At the tip of a drone's spray boom, a spinning atomizer hangs from a bracket under the tube. Your part is the upper half that holds the bracket on.

From the tube's axis: the tube is 20 mm outside with a thin 1 mm laminate wall. The lower half is 7 mm thick along the tube and 34 mm wide. Its top faces lie 0.4 mm below the axis, with M3 threads 13.5 mm either side.

The atomizer must hang square to the boom, so the joint has to allow turning during assembly and then hold. A disc that catches on the crop can twist it with about 1 N·m. The joint sits in spray all day, and dealers will undo it for repairs. Make 400 a year.

At a friction of 0.2 on a 10 mm radius, 1 N·m needs about 250 N of squeeze. Two M3 screws give that at light torque, which also spares the thin tube.

The cap is a milled block of 6061-T6, anodised against the spray. It matches the lower half at 34 mm wide and 7 mm thick, and has a half-round seat of 20 mm diameter. Its faces stop 0.4 mm above the axis. Together with the lower half that leaves a 0.8 mm gap, so the screws load the tube and not the faces.

Its top lies 13 mm above the axis, with 3 mm of metal over the tube. The 3.2 mm screw holes leave 1.9 mm on either side, toward the tube and toward the outer edge. With the screws loose, the bracket turns freely until the atomizer hangs square.

CAD program (FreeCAD, mm):

```python
"""Head cap."""

import math

import FreeCAD as App
import Part
from FreeCAD import Vector

SIGNS = (-1, 1)
M3_HOLE = 3.2
LEAD_IN = 0.5  # chamfer on the two outer edges of the top, along the tube
SPLIT = 0.4
BOOM_D = 20
HEAD_W = 34
HEAD_T = 7
HEAD_H = 13
HEAD_SCREW_Y = 13.5


def hole(point, way, d, depth):
    return Part.makeCylinder(d / 2, depth, Vector(*point), Vector(*way))


def half_clamp(width, height, d):
    """One half of a split clamp on a tube of diameter d."""
    y = width / 2
    bore_y = math.sqrt((d / 2) ** 2 - SPLIT**2)
    outside = Part.makePolygon([
        Vector(0, bore_y, SPLIT),
        Vector(0, y, SPLIT),
        Vector(0, y, height - LEAD_IN),
        Vector(0, y - LEAD_IN, height),
        Vector(0, -y + LEAD_IN, height),
        Vector(0, -y, height - LEAD_IN),
        Vector(0, -y, SPLIT),
        Vector(0, -bore_y, SPLIT),
    ])
    bore = Part.Arc(
        Vector(0, -bore_y, SPLIT), Vector(0, 0, d / 2), Vector(0, bore_y, SPLIT)
    ).toShape()
    return Part.Face(Part.Wire(outside.Edges + [bore]))


def head_cap_outline():
    return half_clamp(HEAD_W, HEAD_H, BOOM_D)


outline = head_cap_outline()
thickness = HEAD_T
screw_y = HEAD_SCREW_Y
screw_hole = M3_HOLE

half = outline.translated(Vector(-thickness / 2, 0, 0)).extrude(Vector(thickness, 0, 0))
for s in SIGNS:
    half = half.cut(hole((0, s * screw_y, 0), (0, 0, 1), screw_hole, 2 * screw_y))

result = half
Part.show(result)
```
